An air-operated lathe chuck's body houses cylinder, jaws and valves. Heights count from the spindle face.
- Backplate joint at 13; 107.99 spigot; six M6x90 screws, 118 circle, ±35° from each jaw; 4 mm dowel, radius 59, 90°; air feed, radius 58.5, 210°.
- Piston bore 108; sealing disc seats at 44, six M4, 97 circle; its oil groove, radius 39.25, joins oiler and jaw feeds; its wiper, 47 across, reaches 45.5.
- Wedge: 39.96 hub, three lobes 23.6 wide to radius 31, 9 mm stroke.
- Jaws at 30°, 150°, 270°: 23.96 wide, 33 over wings; foot 78.5, wing top 90.
- Bearings, 130 bore, at 27–35 and 43–51; collar screws at 39.
- Air seal tracks: 135 at 59, 129.5 at 19. The seals sit in a standing supply ring, at 7–73; its gutter, at 66.5–70.5, catches coolant.
- Valve cartridges, 16/17/18 stepped, radius 31 at 210° and 330°, floor 47, under 3 mm plates.
- At 90°: oiler 10x12, radius 45; M5 bleed screw, radius 31.
- Bar 22 passes. Top jaws sweep above 101.
- 0.9 MPa; 5.7 kN per jaw; 2,300 rpm; coolant.
- 1,000 a year.

Sliding jaws, bearing seats and pressure all meet in one piece, so it is 42CrMo4: turned from tempered bar, milled from both ends, cross-drilled, then hardened at the guides and ground.

The guides are 24 mm wide, opening to 34.5 mm under 10 mm thick shoulders. Each wing slot has a round inner end, which stops a jaw during assembly where the wedge can pick up its hook. Pockets 24.4 mm wide below give the wedge's lobes room, and a 4.2 mm hole drains each one outward.

The cylinder leaves 10.75 mm of wall at the rear track. Screw holes under the air groove leave 3.15 mm, stressed to 0.9 × 54/3.15 = 15 MPa. The rear track is smaller than the bearing seat, so bearings pass over it untouched.

Valve cavities widen in steps toward the face, so no O-ring is dragged squeezed across a port. Three blind bores offset the metal missing at valves and airways.

The part in CadQuery (millimetres):

```python
"""Body."""

import cadquery as cq
from math import cos, radians, sin, sqrt, tan

BODY_D, BODY_CHAMFER = 135, 2.5
FACE_Z = 100
BODY_Z = 13  # joint with the backplate
JOURNAL_D, JOURNAL_GRIP = 130, 0.015  # bearing seat, k5
TRACK_D = (BODY_D, 129.5)  # seal tracks, clamp and release; the bearings pass over the rear one without touching
COLLECTOR_W, COLLECTOR_DEPTH = 5, 1  # air grooves under the seals
SLINGER_W = 1.5  # groove whose edge throws coolant into the ring's gutter
CYLINDER_D, CEILING_Z = 108, 44
HUB_D, HUB_ROOF_Z = 40, 95.5
THROUGH_D = 25
FACE_GROOVE_R, FACE_GROOVE_BALL, FACE_GROOVE_DEPTH = 45.25, 3, 0.5
BODY_SCREW_R = 59
BODY_SCREW_SPREAD = 35
BODY_SCREW_SINK = 8
BODY_COUNTERBORE = 11
EDGE, EDGE_BREAK = 0.5, 0.3  # lead-ins on bores and spigots
FREE = 0.2  # play of loose fits, and where an O-ring bridges the gap
JAW_ANGLES = (270, 150, 30)
GUIDE_W, GUIDE_WING_W = 24, 34.5
GUIDE_FLOOR_Z, GUIDE_SHOULDER_Z = 78.5, 90
GUIDE_CUTTER_D, GUIDE_WING_END = 32, 34  # in assembly, the wing slot's round end stops a jaw where the wedge picks up its hook
POCKET_W, POCKET_END, POCKET_R, POCKET_Z = 24.4, 36, 8.5, GUIDE_FLOOR_Z + 1  # room for the wedge's lobes
DRAIN_D, POCKET_DRAIN_Y = 4.2, 5.5  # spin empties each pocket into the ring's gutter
DISC_T = 7
DISC_SCREW_R = 48.5
DISC_AIR_R = 49
WIPER_D, WIPER_H, WIPER_SINK = 47, 4, 2.5  # keeps what lies in the pockets off the stem's O-ring
CLIP_PLAY = 0.1
DOWEL_D = 4
DOWEL_IN = 6
DOWEL_R = 59
OIL_RING_R = 39.25
OIL_SWING = 10
OILWAY_D = 4.2
OIL_FEED_D = 3
BALANCE = [*[(31, 90 + s * 17, CEILING_Z, 10, 44) for s in (-1, 1)], (59, 50, BODY_Z, 6, 24)]
RING_ROW_Z = 39
PORT_OFFSET = 20
PORT_Z = (RING_ROW_Z + PORT_OFFSET, RING_ROW_Z - PORT_OFFSET)  # clamp, release
BEARING_W = 8
SPACER_W = 8
SPACER_Z = RING_ROW_Z - SPACER_W / 2
BEARING_Z = (SPACER_Z + SPACER_W, SPACER_Z - BEARING_W)
SHOULDER_Z = BEARING_Z[0] + BEARING_W
KEEPER_GROOVE_W = 3.4
GUTTER_Z = 68.5
GUTTER_W = 4
VALVE_ANGLES, VALVE_R = (330, 210), 31  # clamp, release
PLATE_R, PLATE_END_R, PLATE_SCREW_Y, PLATE_T, PLATE_GAP = 12.5, 5.5, 14, 3, 0.15
PLATE_Z = FACE_Z - PLATE_T
SERVICE_ANGLE, OILER_R, OILER_D, OILER_L = 90, 45, 10, 12
BLEED_WELL_D, BLEED_WELL = 10, 7
VALVE_D, VALVE_STEPS, VALVE_Z = (16, 17, 18), (12, 20), 47  # outlet, inlet, pilot; other heights count from the floor
AIR_D, RISER_D, RISER_R, RISER_SWING = 3.3, 5, 58.5, 20
OUTLET_Z, INLET_Z, PILOT_PORT_Z = 48.8, 62.6, 70  # heights in the body
PLUG_THREAD = 8.5
RISER_SEAL = (5, 1)
GROOVES = {1: (0.75, 1.4), 1.5: (1.2, 2), 2: (1.6, 2.7), 3: (2.55, 3.5)}
PITCH = {3: 0.5, 4: 0.7, 5: 0.8, 6: 1, 8: 1.25}
CLEARANCE = {4: 4.5, 6: 6.6, 8: 9}
PLATE_SCREW_L = 8
DISC_SCREW_L = 12
BLEED_SCREW_L = 10
UP, DOWN = cq.Vector(0, 0, 1), cq.Vector(0, 0, -1)


class Drilling:
    def __init__(self, at, along, d, depth, tap=0, tap_depth=0):
        self.at, self.along, self.d, self.depth = at, along, d, depth
        self.tap, self.tap_depth = tap, tap_depth


def polar(r, angle, z=0):
    return cq.Vector(r * cos(radians(angle)), r * sin(radians(angle)), z)


def tapped(at, along, size, length):
    """A blind tapped hole for a screw that reaches so far into it."""
    pitch = PITCH[size]
    return Drilling(at, along, round(size - pitch, 1), length + 3.5 * pitch, size, length + 1.5 * pitch)


def drill(body, holes, lead=0):
    """Cuts Drillings; lead starts them outside a face that they enter at a slant."""
    for hole in holes:
        plane = cq.Plane(origin=hole.at - hole.along * lead, normal=hole.along)
        body = body.cut(cq.Workplane(plane).circle(hole.d / 2).extrude(hole.depth + lead))
        if hole.tap:
            body = body.cut(cq.Workplane(plane).circle(hole.tap / 2).extrude(hole.tap_depth + lead))
    return body


def turned(points, origin=(0, 0, 0)):
    """Revolves an outline of (radius, height) about the vertical through origin."""
    return cq.Workplane("XZ", origin=origin).polyline(points).close().revolve(360, (0, 0), (0, 1))


def groove(r, floor, z0, z1):
    """Corners of a square groove in a turned face of radius r."""
    return [(r, z0), (floor, z0), (floor, z1), (r, z1)]


def lozenge(plane, gap=0):
    r, end = PLATE_R + gap, PLATE_END_R + gap
    rise = (PLATE_R - PLATE_END_R) / PLATE_SCREW_Y
    run = sqrt(1 - rise**2)
    y = PLATE_SCREW_Y + end * rise
    return (
        cq.Workplane(plane)
        .moveTo(r * run, -r * rise)
        .threePointArc((r, 0), (r * run, r * rise))
        .lineTo(end * run, y)
        .threePointArc((0, PLATE_SCREW_Y + end), (-end * run, y))
        .lineTo(-r * run, r * rise)
        .threePointArc((-r, 0), (-r * run, -r * rise))
        .lineTo(-end * run, -y)
        .threePointArc((0, -PLATE_SCREW_Y - end), (end * run, -y))
        .close()
    )


def to_radius(start, way, r):
    """Distance from start along a level direction to the cylinder of radius r."""
    ahead = start.x * way.x + start.y * way.y
    return sqrt(ahead**2 + r**2 - start.x**2 - start.y**2) - ahead


def airway(mouth, goal, past=0, d=AIR_D):
    return Drilling(mouth, (goal - mouth).normalized(), d, (goal - mouth).Length + past)


def gallery(goal, angle, surface, past=0, rise=0):
    """An airway from a diameter of the outside to goal, tapped for a sealing plug."""
    way = polar(1, angle)
    hole = airway(goal + way * to_radius(goal, way, surface / 2) - UP * rise, goal, past)
    hole.tap, hole.tap_depth = 4, PLUG_THREAD
    return hole


def ramp(step):
    """Length of a 30 degree lead-in over a step in radius."""
    return step / tan(radians(30))


BODY_SCREWS = [polar(BODY_SCREW_R, a + s * BODY_SCREW_SPREAD) for a in JAW_ANGLES for s in (1, -1)]
DISC_SCREWS = [polar(DISC_SCREW_R, 60 * k) for k in range(6)]
VALVES = [polar(VALVE_R, a) for a in VALVE_ANGLES]
PLATE_SCREWS = [v + polar(s * PLATE_SCREW_Y, a + 90) for v, a in zip(VALVES, VALVE_ANGLES) for s in (1, -1)]
BLEED, OILER = polar(VALVE_R, SERVICE_ANGLE), polar(OILER_R, SERVICE_ANGLE)
RISER_WAYS = [polar(1, a + RISER_SWING) for a in VALVE_ANGLES]
RISERS = [v + way * to_radius(v, way, RISER_R) for v, way in zip(VALVES, RISER_WAYS)]
RISER_TOPS = (PILOT_PORT_Z, PORT_Z[0])
DOWNCOMER = polar(RISER_R, VALVE_ANGLES[1])
COLLECTOR_R = [d / 2 - COLLECTOR_DEPTH for d in TRACK_D]
GALLERIES = [
    gallery(VALVES[0] + UP * PILOT_PORT_Z, VALVE_ANGLES[0] + RISER_SWING, BODY_D),
    gallery(VALVES[1] + UP * INLET_Z, VALVE_ANGLES[1] + RISER_SWING, 2 * COLLECTOR_R[0], rise=INLET_Z - PORT_Z[0]),
    *[gallery(v + UP * OUTLET_Z, a, JOURNAL_D) for v, a in zip(VALVES, VALVE_ANGLES)],
    gallery(BLEED + UP * OUTLET_Z, SERVICE_ANGLE, JOURNAL_D),
]
OPEN_AIRWAYS = [
    airway(polar(COLLECTOR_R[0], VALVE_ANGLES[0], PORT_Z[0]), VALVES[0] + UP * INLET_Z),
    airway(polar(COLLECTOR_R[0], VALVE_ANGLES[1], PORT_Z[0]), polar(VALVE_R + VALVE_D[2] / 2, VALVE_ANGLES[1], PILOT_PORT_Z), past=AIR_D),
    *[airway(r.normalized() * COLLECTOR_R[1] + UP * PORT_Z[1], r + UP * PORT_Z[1]) for r in RISERS],
]
AIR_PAST = 2  # an axial airway's run past the one that it meets
REAR_AIRWAYS = [Drilling(p + UP * BODY_Z, UP, RISER_D, top + AIR_PAST - BODY_Z) for p, top in zip([*RISERS, DOWNCOMER], [*RISER_TOPS, OUTLET_Z])]
CEILING_AIRWAYS = [Drilling(polar(DISC_AIR_R, a, CEILING_Z), UP, AIR_D, OUTLET_Z + AIR_PAST - CEILING_Z) for a in (VALVE_ANGLES[0], SERVICE_ANGLE)]
OILWAY = airway(polar(OIL_RING_R, SERVICE_ANGLE + OIL_SWING, CEILING_Z), OILER + UP * (FACE_Z - OILER_L), past=1, d=OILWAY_D)
OIL_FEEDS = [Drilling(polar(OIL_RING_R, a, CEILING_Z), UP, OIL_FEED_D, GUIDE_FLOOR_Z + 1 - CEILING_Z) for a in JAW_ANGLES]
DRAIN_STARTS = [polar(POCKET_END - DRAIN_D / 2, a, GUTTER_Z) + polar(POCKET_DRAIN_Y, a + 90) for a in JAW_ANGLES]
POCKET_DRAINS = [airway(p + polar(to_radius(p, polar(1, a), BODY_D / 2), a), p, d=DRAIN_D) for p, a in zip(DRAIN_STARTS, JAW_ANGLES)]
BALANCE_BORES = [Drilling(polar(r, angle, z), UP, d, depth) for r, angle, z, d, depth in BALANCE]
DISC_TAPS = [tapped(p + UP * CEILING_Z, UP, 4, DISC_SCREW_L - DISC_T) for p in DISC_SCREWS]
PLATE_TAPS = [tapped(p + UP * PLATE_Z, DOWN, 4, PLATE_SCREW_L - PLATE_T) for p in PLATE_SCREWS]
BLEED_TAP = Drilling(BLEED + UP * (FACE_Z - BLEED_WELL), DOWN, 4.2, FACE_Z - BLEED_WELL - OUTLET_Z + AIR_PAST, 5, BLEED_SCREW_L + 1)
DOWEL_HOLE = Drilling(polar(DOWEL_R, SERVICE_ANGLE, BODY_Z), UP, DOWEL_D, DOWEL_IN + 1.5)
BODY_R, JOURNAL_R, REAR_TRACK_R, KEEPER_GROOVE_R = BODY_D / 2, (JOURNAL_D + JOURNAL_GRIP) / 2, TRACK_D[1] / 2, JOURNAL_D / 2 - 1
COLLECTORS = [groove(d / 2, floor, z - COLLECTOR_W / 2, z + COLLECTOR_W / 2) for d, floor, z in zip(TRACK_D, COLLECTOR_R, PORT_Z)]
KEEPER_GROOVE = groove(JOURNAL_R, KEEPER_GROOVE_R, RING_ROW_Z - KEEPER_GROOVE_W / 2, RING_ROW_Z + KEEPER_GROOVE_W / 2)
SLINGER = groove(BODY_R, COLLECTOR_R[0], GUTTER_Z - GUTTER_W / 2, GUTTER_Z - GUTTER_W / 2 + SLINGER_W)
BODY_TAIL = [(REAR_TRACK_R - EDGE, BODY_Z), (REAR_TRACK_R, BODY_Z + EDGE)]
BODY_STEP = [(REAR_TRACK_R, BEARING_Z[1] - 1), (JOURNAL_R, BEARING_Z[1])]
BODY_SHOULDER = [(JOURNAL_R, SHOULDER_Z), (BODY_R, SHOULDER_Z)]
BODY_RIM = [(BODY_R, FACE_Z - BODY_CHAMFER), (BODY_R - BODY_CHAMFER, FACE_Z)]
WIPER_Z = CEILING_Z - WIPER_SINK
WIPER_ROOF_Z, WIPER_ROOM_R = WIPER_Z + WIPER_H + CLIP_PLAY, WIPER_D / 2 + FREE
BODY_CYLINDER = [(CYLINDER_D / 2 + EDGE_BREAK, BODY_Z), (CYLINDER_D / 2, BODY_Z + 0.8), (CYLINDER_D / 2, CEILING_Z)]
BODY_HUB = [(WIPER_ROOM_R, CEILING_Z), (WIPER_ROOM_R, WIPER_ROOF_Z), (HUB_D / 2 + EDGE, WIPER_ROOF_Z), (HUB_D / 2, WIPER_ROOF_Z + EDGE), (HUB_D / 2, HUB_ROOF_Z)]
CAVITY = [(d / 2, z) for d, z in zip(VALVE_D, (*[VALVE_Z + step for step in VALVE_STEPS], PLATE_Z - ramp(EDGE)))]

outside = [*BODY_TAIL, *COLLECTORS[1], *BODY_STEP, *KEEPER_GROOVE, *BODY_SHOULDER, *COLLECTORS[0], *SLINGER, *BODY_RIM]
body = turned([*outside, (THROUGH_D / 2, FACE_Z), (THROUGH_D / 2, HUB_ROOF_Z), *(BODY_CYLINDER + BODY_HUB)[::-1]])
body = body.cut(
    cq.Workplane("XZ")
    .moveTo(FACE_GROOVE_R, FACE_Z + FACE_GROOVE_BALL / 2 - FACE_GROOVE_DEPTH)
    .circle(FACE_GROOVE_BALL / 2)
    .revolve(360, (0, 0), (0, 1))
)

# T-guides, and pockets for the wedge under them
outward = (False, True, False)
guide = cq.Workplane(origin=(0, 0, GUIDE_FLOOR_Z)).box(BODY_D, GUIDE_W, FACE_Z - GUIDE_FLOOR_Z, centered=outward)
wings = (
    cq.Workplane(origin=(GUIDE_WING_END - GUIDE_CUTTER_D / 2, 0, GUIDE_FLOOR_Z))
    .box(BODY_D, GUIDE_WING_W, GUIDE_SHOULDER_Z - GUIDE_FLOOR_Z, centered=outward)
    .edges("|Z")
    .fillet(GUIDE_CUTTER_D / 2)
)
pocket = (
    cq.Workplane(origin=(0, 0, CEILING_Z))
    .box(POCKET_END, POCKET_W, POCKET_Z - CEILING_Z, centered=outward)
    .edges("|Z")
    .fillet(POCKET_R)
)
for cutter in (guide, wings, pocket):
    for angle in JAW_ANGLES:
        body = body.cut(cutter.rotate((0, 0, 0), (0, 0, 1), angle))

# Plate pockets and valve bores
steps = [point for r, z in CAVITY for point in ((r, z), (r + EDGE, z + ramp(EDGE)))]
for valve, angle in zip(VALVES, VALVE_ANGLES):
    plane = cq.Plane(origin=valve + UP * PLATE_Z, xDir=polar(1, angle), normal=UP)
    body = body.cut(lozenge(plane, PLATE_GAP).extrude(PLATE_T))
    body = body.cut(turned([(0, VALVE_Z), (CAVITY[0][0], VALVE_Z), *steps, (0, PLATE_Z)], valve))

# Face screws, bleed screw and oiler
body = (
    body.copyWorkplane(cq.Workplane("XY", origin=(0, 0, FACE_Z)))
    .pushPoints(BODY_SCREWS)
    .cboreHole(CLEARANCE[6], BODY_COUNTERBORE, BODY_SCREW_SINK)
    .pushPoints(BODY_SCREWS)
    .cskHole(CLEARANCE[6], BODY_COUNTERBORE + 2 * EDGE_BREAK, 90, depth=BODY_SCREW_SINK)
)
body = drill(body, [Drilling(BLEED + UP * FACE_Z, DOWN, BLEED_WELL_D, BLEED_WELL), BLEED_TAP])
body = drill(body, [Drilling(OILER + UP * FACE_Z, DOWN, OILER_D, OILER_L)])

# Airways and tapped holes
body = drill(body, [Drilling(hole.at, UP, RISER_SEAL[0] + 2 * RISER_SEAL[1], GROOVES[RISER_SEAL[1]][0]) for hole in REAR_AIRWAYS])
body = drill(body, REAR_AIRWAYS + CEILING_AIRWAYS + DISC_TAPS + PLATE_TAPS + [DOWEL_HOLE])
body = drill(body, GALLERIES + OPEN_AIRWAYS, lead=1.2)

# Oilways, drains and balance
body = drill(body, [OILWAY, *POCKET_DRAINS], lead=1.2)
body = drill(body, OIL_FEEDS + BALANCE_BORES)

result = body
```
